This is the floor and the four arms of a 5-inch quadcopter, 500 a year, under 120 g, and in a crash it must bend rather than splinter. With x aft and y right from its centre, it carries motors at (±72, ±94) mm that each pull up with 16 N, on four M3 x 6 screws on a 16 mm circle that should enter the motor by 3.5 mm, with room for a 5.7 mm shaft-end screw head. It also takes control boards on a 30.5 mm M3 or 20 mm M2 square at x -18.5, a video unit on a 20 mm M2 square at x 49, M3 posts at (15, ±15.25) and (68, ±12), a camera cage on M3 at (-79, ±15.25) and (-50.5, ±15.25), a 12 x 1.5 mm upright tab with its front face at x 72, and a 12.5 mm capacitor tied down at x 26.

The plate has to be stiff at the motors, light, and ductile, so I choose 7075-T6 over carbon laminate and rout it from 4 mm stock in one piece. Solid, it would weigh about 160 g. Pockets from below leave a 1 mm skin and bring it near 100 g, with spars between them and rails along the arm edges.

Bending grows toward the body, so the rails widen from 1.6 to 4.5 mm and the arm widens from 17 mm. At the pocket's inner end, 16 N at 81 mm on about 68 mm⁴ gives 45 MPa, a tenth of yield.

Each arm ends in a 32 mm round pad. A 24 mm recess, 1.5 mm deep, leaves 2.5 mm under the motor, so a 6 mm screw enters it by 3.5 mm. An 8 mm hole clears the shaft's end screw. Pocket corners of 2.5 mm radius suit a 4 mm cutter. Windows on the centre line cool the electronics and save more mass.

The part in build123d (millimetres):

```python
"""Main plate."""

from math import cos, hypot, radians, sin, sqrt, tan
from build123d import *

MIN_Z = (Align.CENTER, Align.CENTER, Align.MIN)
SIDES = (1, -1)
M2_CLEAR = 2.2
M3_CLEAR = 3.2
M3_LOOSE = 3.4
MAIN_T = 4
MOTOR_X, MOTOR_Y = 72, 94
ARM_W, ARM_ANGLE, ARM_TAPER = 17, 30, 1.2  # width at the motor, angle from the cross axis, widening of each edge toward the root
ARM_END_R, ARM_FLARE_R = 16, 40
NOSE_X, NOSE_HALF, CHEST_HALF, WAIST_HALF, TAIL_X = -103, 15.5, 18.5, 20.5, 77
SHAFT_HOLE = 8  # room for the shaft's end screw
STACK_X, STACK_PITCH = -18.5, 30.5  # 30.5 x 30.5 stack pattern, M3
VIDEO_X, SMALL_PITCH = 49, 20  # 20 x 20 pattern, M2
NOSE_WINDOW = (-64, 15, 15, 5)  # x, length, width, corner radius
WINDOWS = [(-91, 11, 16, 4), (-29.5, 10, 14, 4), (-3.5, 24, 14, 4), (28.5, 8, 6, 2.5), (VIDEO_X, 11, 26, 4), (66, 7, 14, 3)]  # cooling and lightening
SKIN, POCKET_R = 1, 2.5
BAYS = [(-100.5, -82.5, 13), (-75.5, -54, 16), (-52, -42.5, 11.5), (-38, -21.5, 18.5), (-18, 11.5, 18.5), (21.5, 36.5, 17), (41.5, 56.5, 18)]  # from x, to x, half width
ARM_POCKET = [(80, 1.6), (52, 2.6), (23.5, 4.5)]  # y, and the width of the rail on each side there
SEAT_RECESS_D, SEAT_RECESS = 24, 1.5  # sinks the motor screws, so that they enter the motor by 3.5
POST_Y = 15.25
FRONT_POST_X, MID_POST_X, TAIL_POST_X, TAIL_POST_Y = -50.5, 15, 68, 12
POSTS = [(x, s * y) for x, y in ((MID_POST_X, POST_Y), (TAIL_POST_X, TAIL_POST_Y)) for s in SIDES]
BRACKET_RAIL_X = -83
BRACKET_BOLT_X = -79
ANTENNA_PLATE_X = 72
ANTENNA_PLATE_T = 1.5
ANTENNA_TAB = 12
MOTOR_BOLT_CIRCLE = 16  # 16 x 16 motor pattern: four M3, 16 between opposite holes
MOTORS = {1: (1, 1, -1, 75, 45), 2: (-1, 1, 1, 53, 56), 3: (1, -1, 1, 20, 45), 4: (-1, -1, -1, 30, 38)}
CAP_D = 12.5
CAP_TIE_X = 26
TIE_T = 1
TIE_SLOT = (2, 4.5)


def rounded(corners):
    """A polygon from (x, y, corner radius), anticlockwise."""
    with BuildSketch() as shape:
        Polygon(*[c[:2] for c in corners], align=None)
        for x, y, radius in corners:
            if radius:
                fillet(shape.vertices().sort_by_distance((x, y, 0))[0], radius)
    return shape.sketch


def both_sides(half):
    """The corners of a symmetric outline from those of its +y half, listed from +x to -x."""
    return half + [(x, -y, r) for x, y, r in reversed(half)]


def arm_frame(n):
    """On the plate's underside (z = 0) below motor n, with x along the arm toward the body."""
    sx, sy = MOTORS[n][:2]
    inward = (-sx * sin(radians(ARM_ANGLE)), -sy * cos(radians(ARM_ANGLE)), 0)
    return Plane(origin=(sx * MOTOR_X, sy * MOTOR_Y, 0), x_dir=inward, z_dir=(0, 0, 1)).location


def arm_edge(y, outer):
    """How far from the middle an arm's edge crosses y; outer is 1 toward nose or tail, -1 toward the waist."""
    angle = radians(ARM_ANGLE - outer * ARM_TAPER)
    return MOTOR_X - (MOTOR_Y - y) * tan(angle) + outer * ARM_W / 2 / cos(angle)


def square(x, pitch):
    return [(x + i * pitch / 2, j * pitch / 2) for i in SIDES for j in SIDES]


def xy(place):
    return place.position.X, place.position.Y


MOTOR_HOLES = square(0, MOTOR_BOLT_CIRCLE / sqrt(2))
MOTOR_BOLTS = [xy(arm_frame(n) * Pos(x, y)) for n in MOTORS for x, y in MOTOR_HOLES]
BRACKET_BOLTS = [(x, s * POST_Y) for x in (BRACKET_BOLT_X, FRONT_POST_X) for s in SIDES]
STACK_BOLTS = square(STACK_X, STACK_PITCH)
MAIN_M3 = MOTOR_BOLTS + STACK_BOLTS + POSTS
MAIN_M2 = square(STACK_X, SMALL_PITCH) + square(VIDEO_X, SMALL_PITCH)


def underside_pockets():
    def rail(y, width, outer):
        return arm_edge(y, outer) - outer * width / cos(radians(ARM_ANGLE))
    (tip, tip_rail), _, (root, root_rail) = ARM_POCKET
    skew = ARM_W * sin(radians(ARM_ANGLE))  # the outer end stands square to the arm
    arm = rounded([(rail(root, root_rail, 1), root, POCKET_R), (rail(*ARM_POCKET[1], 1), ARM_POCKET[1][0], 0), (rail(tip - skew / 2, tip_rail, 1), tip - skew / 2, POCKET_R),
                   (rail(tip + skew / 3, tip_rail, -1), tip + skew / 3, POCKET_R), (rail(*ARM_POCKET[1], -1), ARM_POCKET[1][0], 0), (rail(root, root_rail, -1), root, POCKET_R)])
    with BuildSketch() as pockets:
        add(arm)
        mirror(about=Plane.YZ)
        mirror(about=Plane.XZ)
        for start, end, half in BAYS:
            with Locations(((start + end) / 2, 0)):
                RectangleRounded(end - start, 2 * half, POCKET_R)
    return pockets.sketch


rim = both_sides([
    (TAIL_X, 14, 4), (64, WAIST_HALF, 8),
    (arm_edge(WAIST_HALF, 1), WAIST_HALF, 9), (arm_edge(MOTOR_Y, 1), MOTOR_Y, 0),
    (arm_edge(MOTOR_Y, -1), MOTOR_Y, 0), (arm_edge(WAIST_HALF, -1), WAIST_HALF, 27),
    (-arm_edge(WAIST_HALF, -1), WAIST_HALF, 27), (-arm_edge(MOTOR_Y, -1), MOTOR_Y, 0),
    (-arm_edge(MOTOR_Y, 1), MOTOR_Y, 0), (-arm_edge(CHEST_HALF, 1), CHEST_HALF, 11),
    (BRACKET_RAIL_X, CHEST_HALF, 4), (BRACKET_RAIL_X - 5, NOSE_HALF, 4), (NOSE_X, NOSE_HALF, 3)])
motors = [xy(arm_frame(n)) for n in MOTORS]
with BuildPart() as plate:
    with BuildSketch() as face:
        add(rounded(rim))
        with Locations(*motors):
            Circle(ARM_END_R)
        necks = [v for v in face.vertices() if any(abs(hypot(v.X - x, v.Y - y) - ARM_END_R) < 0.01 and abs(v.Y) < MOTOR_Y - 1 for x, y in motors)]
        fillet(necks, ARM_FLARE_R)
        for x, *window in (NOSE_WINDOW, *WINDOWS):
            with Locations((x, 0)):
                RectangleRounded(*window, mode=Mode.SUBTRACT)
        with Locations(*[(CAP_TIE_X, s * (CAP_D + TIE_T) / 2) for s in SIDES]):  # for the capacitor's tie
            SlotOverall(TIE_SLOT[1], TIE_SLOT[0], mode=Mode.SUBTRACT)
        with Locations((ANTENNA_PLATE_X + ANTENNA_PLATE_T / 2, 0)):  # for the antenna plate's tab
            SlotCenterToCenter(ANTENNA_TAB, ANTENNA_PLATE_T + 0.3, rotation=90, mode=Mode.SUBTRACT)
    extrude(amount=MAIN_T)
    extrude(underside_pockets(), MAIN_T - SKIN, dir=(0, 0, 1), mode=Mode.SUBTRACT)
    with Locations(*motors):
        Cylinder(SEAT_RECESS_D / 2, SEAT_RECESS, align=MIN_Z, mode=Mode.SUBTRACT)
    for places, d in ((motors, SHAFT_HOLE), (MAIN_M3, M3_CLEAR), (BRACKET_BOLTS, M3_LOOSE), (MAIN_M2, M2_CLEAR)):
        with Locations(*places):
            Hole(d / 2)

result = plate.part
```
